- Fixed foot of a robot arm; it carries the drive of the turning column. Datum: floor z = 0, column axis x = y = 0.
- Drive output: Ø176 spigot, end face at z 88, eight M12 on Ø142, Ø8 pin at x 71. Old grease leaves at radius 71, 40° from x. The case is Ø210 down to z 98 and Ø250 above z 123.
- Column skirt: Ø280 inside, lower edge z 135. A face seal on the Ø250 needs a running face at z 140.
- Cable tube Ø55, with a Ø84 × 3 flange under the output. A Ø37 bundle loops below at radius 96.
- Connector plate 198 × 120 on y 180, centred at z 68, eight M4.
- Bottom cover, sunk into the foot: Ø306 × 1.9 on a gasket, eight M4 on Ø292.
- Under the deck, on x 0: a saddle for the bundle, two M4 at y −68.5 and −123.5; an earth lug, M4 at y 43.
- A Ø6 gauge pin, in notches in rim and skirt at 135° from x, sets the column's reference angle.
- Overrun stop: two M12 at (±84, 164), z 142; up to 35 kN sideways.
- Tilting moment 2330 N·m; M12 floor bolts; at most 400 mm wide.
- Grit and mist. 150 a year.

The base is a drum with a deck for the drive, a box for the connectors and a square foot. At 150 a year that is an A356 sand casting, milled where it mates.

- One core forms the drum's and the box's room, so the cables pass freely from plate to loop. The drum's wall is about 11 mm.
- The deck is 25 mm thick, and 18 mm under the output's screws. Its seat is 5 mm deep and leaves the drive's case 5 mm clear.
- A ring, Ø254 inside and Ø274 outside, rises to z 140. It stands 3 mm inside the skirt, carries the seal's running face and makes grit climb.
- The foot is 342 mm square and 18 mm thick. A 4 mm relief leaves four corner pads, so it bears at the bolts.
- Eight bolts stand in pairs at the corners. The worst one, 0.190 m from the middle, takes 2330 N·m × 0.190 m / 0.145 m² = 3.1 kN.
- A grease way runs from the output to a plugged port in the drum's side.

The part in CadQuery (millimetres):

```python
"""Base."""

import math
import cadquery as cq

DRAFT = math.tan(math.radians(1.2))
STOCK = 2  # on the faces of castings that are machined
PRINT = 25  # how far a core stands out into the mould
LEAD_IN = 0.6
PRESS = 0.02
MILLED_PLAY = 0.07  # a seat too large for the boring head is milled, and gets this much more play
PITCH = {4: 0.7, 10: 1.5, 12: 1.75}
TAP_DRILL = {4: 3.3, 10: 8.5, 12: 10.2}
CLEARANCE = {12: 13.5}
WASHER = {12: (13, 24, 2.5)}  # ISO 7089, hardened: they keep the drive's output screws from sinking into the aluminium
DOWEL = 8
MARK, MARK_DEPTH = 6, 8  # a gauge pin of this size lies in two notches, one on each link, at the axis's reference angle

OUTPUT, OUTPUT_END = 176, 60
OUTPUT_BOLTS = (142, 8)  # circle, count
OUTLET = -40  # the angle of a grease way through the output, seen from the motor's side
BUNDLE_D = 37
GREASE_WAY = 5
FOOT, FOOT_CORNER, FOOT_TOP, FOOT_RELIEF, RELIEF_WIDTH = 342, 30, 18, 4, 100
ANCHOR_FAR, ANCHOR_NEAR, ANCHOR_HOLE, ANCHOR_SEAT = 151, 116, 14, 26
DRUM_R, DRUM_WALL, DRUM_FILLET, BASE_TOP = 148, 10, 12, 133
DECK_UNDER, DECK_TOP = 70, 93
UPSTAND = (127, 137, 140)  # inner and outer radius, top: it stands inside the column's skirt, and the face seal runs on it
OUTLET_HEIGHT, J1_MARK = 79, 135
BOX_WIDTH, BOX_FACE, BOX_TOP, BOX_WALL = 200, 180, 132, 12  # connector box
PLATE_SIZE = (198, 120)
PLATE_HEIGHT = 68
PLATE_SCREWS = [(x, y) for x in (-93, -31, 31, 93) for y in (-54, 54)]
EARTH_SEAT = 24
BOTTOM_R = 153
BOTTOM_RECESS = 8
BOTTOM_BOLTS = (292, 8)
CABLE_WAY, LOOP_R = 55.5, 96  # the harness comes down through the deck, and goes round the base at this radius
FINGER_BOLT = (84, 164)
FINGER_SEAT = 142
SLEEVE_FLANGE = (84, 3)
J1_SEAT = 148

POINT, JIG_POINT = (math.tan(math.radians(90 - angle / 2)) for angle in (140, 118))  # height of a drill's point, by its radius: on the mill and on the drill press


def polar(radius, angle):
    return radius * math.cos(math.radians(angle)), radius * math.sin(math.radians(angle))


def bolt_circle(circle, count):
    """Holes that straddle the x axis."""
    return [polar(circle / 2, (k + 0.5) * 360 / count) for k in range(count)]


def corners(width, height):
    return [(a * width / 2, b * height / 2) for a, b in ((-1, -1), (1, -1), (1, 1), (-1, 1))]


def rounded(width, height, radius, inset=0):
    """A rounded rectangle, moved inward by inset."""
    return cq.Sketch().rect(width - 2 * inset, height - 2 * inset).vertices().fillet(radius - inset)


def level(z):
    return cq.Workplane("XY", origin=(0, 0, z))


def under_side(x, y, z):
    """A workplane that faces down."""
    return cq.Workplane(cq.Plane((x, y, z), (1, 0, 0), (0, 0, -1)))


def lathe(points):
    """A body of revolution about z, from (radius, z)."""
    return cq.Workplane("XZ").polyline(points).close().revolve(360, (0, 0), (0, 1))


def turned(at, section):
    """The same body of revolution at each point of a workplane."""
    tool = lathe(section).val()
    return at.eachpoint(lambda loc: tool.moved(loc), True)


def drilled(at, d, depth, point=POINT):
    return turned(at, [(0, -depth - d / 2 * point), (d / 2, -depth), (d / 2, 0), (0, 0)])


def stepped(at, d, depth, pilot, pilot_depth):
    """A hole that is finished to d, and its pilot drill's deeper end."""
    return turned(at, [
        (0, -pilot_depth - pilot / 2 * POINT), (pilot / 2, -pilot_depth), (pilot / 2, -depth),
        (d / 2, -depth), (d / 2, 0), (0, 0),
    ])


def tapped(at, thread, depth):
    return stepped(at, thread, depth, TAP_DRILL[thread], depth + 2 * PITCH[thread])


FINGER_BOLTS = [(s * FINGER_BOLT[0], FINGER_BOLT[1]) for s in (-1, 1)]
J1_OUTPUT = J1_SEAT - OUTPUT_END
ANCHORS = corners(2 * ANCHOR_FAR, 2 * ANCHOR_NEAR) + corners(2 * ANCHOR_NEAR, 2 * ANCHOR_FAR)

# foot and drum
base = (
    level(-STOCK)
    .placeSketch(
        rounded(FOOT, FOOT, FOOT_CORNER),
        rounded(FOOT, FOOT, FOOT_CORNER, 1).moved(cq.Location((0, 0, FOOT_TOP + STOCK))),
    )
    .loft(ruled=True)
    .faces(">Z").edges().fillet(3)
)
height = BASE_TOP + STOCK
base = base.union(cq.Solid.makeCone(DRUM_R + height * DRAFT, DRUM_R, height))
base = (
    base.edges("%CIRCLE")
    .filter(lambda e: abs(e.Center().z - FOOT_TOP) < 0.1 and e.radius() > 100)
    .fillet(DRUM_FILLET)
)

# connector box, with the stop finger's bosses
box = (
    cq.Workplane("XY", origin=(0, BOX_FACE + STOCK - 45, -STOCK))
    .placeSketch(
        rounded(BOX_WIDTH, 90, 4, -2.7),
        rounded(BOX_WIDTH, 90, 4).moved(cq.Location((0, 0, BOX_TOP - 3 + STOCK))),
        rounded(BOX_WIDTH, 90, 4, 3).moved(cq.Location((0, 0, BOX_TOP + STOCK))),
    )
    .loft(ruled=True)
)
base = base.union(box)
boss = FINGER_SEAT + STOCK + 4 - BOX_TOP
for x, y in FINGER_BOLTS:
    base = base.union(cq.Solid.makeCone(14, 14 - boss * DRAFT, boss, cq.Vector(x, y, BOX_TOP - 4)))

# upstand
inside, outside, top = UPSTAND
rise = FINGER_SEAT + STOCK - BASE_TOP
rim = outside + STOCK + 0.5
base = base.union(cq.Solid.makeCone(rim, rim - 2 * DRAFT * rise, rise, cq.Vector(0, 0, BASE_TOP)))  # cast level with the finger's bosses, to lie on
base = base.cut(lathe([(0, DECK_TOP), (inside - 4, DECK_TOP), (inside, DECK_TOP + 4), (inside + 1, top + 5), (0, top + 5)]))

# core
core_r, under = DRUM_R - DRUM_WALL + 1, DECK_UNDER - STOCK
way = CABLE_WAY / 2 - 4
core_width, core_height = (s - 2 * BOX_WALL + 2 for s in PLATE_SIZE)
box_core = (
    cq.Workplane("XZ", origin=(0, BOX_FACE + PRINT, PLATE_HEIGHT))
    .placeSketch(rounded(core_width, core_height, 8))
    .extrude(85 + PRINT)
    .cut(level(under).circle(DRUM_R - 4).extrude(BOX_TOP))
)
drum_core = lathe([
    (0, -PRINT), (core_r, -PRINT), (core_r, under - 6), (core_r - 6, under),
    (way, under), (way, DECK_TOP + PRINT), (0, DECK_TOP + PRINT),
])
base = base.cut(box_core.union(drum_core))

# milled faces: foot, its reliefs, V-ring face, connector face
base = (
    base.cut(level(0).rect(FOOT + 40, FOOT + 60).extrude(-6))
    .cut(level(0).rect(FOOT + 70, RELIEF_WIDTH).extrude(FOOT_RELIEF))
    .cut(level(0).rect(RELIEF_WIDTH, FOOT + 90).extrude(FOOT_RELIEF))
    .cut(level(top).rect(2 * outside + 10, 2 * outside + 10).extrude(6))
    .cut(cq.Workplane("XZ", origin=(0, BOX_FACE, BOX_TOP / 2)).rect(BOX_WIDTH + 40, BOX_TOP + 30).extrude(-6))
)

# cover recess, rim, J1 output seat, sleeve recess, cable way
seat_r = (OUTPUT + MILLED_PLAY) / 2
base = (
    base.cut(level(0).circle(BOTTOM_R + 1).extrude(BOTTOM_RECESS))
    .cut(level(BASE_TOP).circle(DRUM_R + 3).circle(outside).extrude(top - BASE_TOP))
    .cut(lathe([(0, J1_OUTPUT), (seat_r, J1_OUTPUT), (seat_r, DECK_TOP - LEAD_IN), (seat_r + LEAD_IN, DECK_TOP), (0, DECK_TOP)]))
    .cut(level(J1_OUTPUT).circle((SLEEVE_FLANGE[0] + 0.2) / 2).extrude(-SLEEVE_FLANGE[1]))
    .cut(level(J1_OUTPUT).circle(CABLE_WAY / 2).extrude(-(J1_OUTPUT - DECK_UNDER + 4)))
)

# seats for screws, and the J1 mark
base = (
    base.cut(level(DECK_UNDER).pushPoints(bolt_circle(*OUTPUT_BOLTS)).circle((WASHER[12][1] + 1) / 2).extrude(-4))
    .cut(level(DECK_UNDER).pushPoints([(0, 43)]).circle(EARTH_SEAT / 2).extrude(-3))
    .cut(level(FOOT_TOP - 1.5).pushPoints(ANCHORS).circle(ANCHOR_SEAT / 2).extrude(2.5))
    .cut(level(FINGER_SEAT).pushPoints(FINGER_BOLTS).circle(15).extrude(3))
    .cut(level(BASE_TOP).pushPoints([polar(DRUM_R - 1 + MARK / 2, J1_MARK)]).slot2D(2 * MARK, MARK, J1_MARK).extrude(-MARK_DEPTH))
)

# holes from below: cover screws, anchor holes, earth screw, saddle screws
saddle = BUNDLE_D / 2 + 9
base = (
    base.cut(tapped(under_side(0, 0, BOTTOM_RECESS).pushPoints(bolt_circle(*BOTTOM_BOLTS)), 4, 9))
    .cut(level(0).pushPoints(ANCHORS).circle(ANCHOR_HOLE / 2).extrude(FOOT_TOP + 3))
    .cut(tapped(under_side(0, 43, DECK_UNDER).pushPoints([(0, 0)]), 4, 9))
    .cut(tapped(under_side(0, -LOOP_R, DECK_UNDER - STOCK).pushPoints([(0, -saddle), (0, saddle)]), 4, 9))
)

# holes from above: J1 screw holes, J1 dowel, grease way, stop finger screws
base = (
    base.cut(level(J1_OUTPUT).pushPoints(bolt_circle(*OUTPUT_BOLTS)).circle(CLEARANCE[12] / 2).extrude(-(J1_OUTPUT - DECK_UNDER + 1)))
    .cut(stepped(level(J1_OUTPUT).pushPoints([(OUTPUT_BOLTS[0] / 2, 0)]), DOWEL - PRESS, DOWEL, DOWEL - 0.2, DOWEL + 1))
    .cut(drilled(level(J1_OUTPUT).pushPoints([polar(OUTPUT_BOLTS[0] / 2, -OUTLET)]), GREASE_WAY, J1_OUTPUT - OUTLET_HEIGHT))
    .cut(tapped(level(FINGER_SEAT).pushPoints(FINGER_BOLTS), 12, 24))
)

# connector plate
PLATE_AT = cq.Plane((0, BOX_FACE, PLATE_HEIGHT), (-1, 0, 0), (0, 1, 0))
base = base.cut(tapped(cq.Workplane(PLATE_AT).pushPoints(PLATE_SCREWS), 4, 10))

# grease port: the thread stops short of the way's end, so that its headless plug can't be run through
BASE_OUTLET = cq.Plane((*polar(DRUM_R + 2, -OUTLET), OUTLET_HEIGHT), (0, 0, 1), (*polar(1, -OUTLET), 0))
base = (
    base.cut(tapped(cq.Workplane(BASE_OUTLET).pushPoints([(0, 0)]), 10, 17))
    .cut(drilled(cq.Workplane(BASE_OUTLET).pushPoints([(0, 0)]), TAP_DRILL[10], DRUM_R + 5 - OUTPUT_BOLTS[0] / 2, JIG_POINT))
)

result = base
```
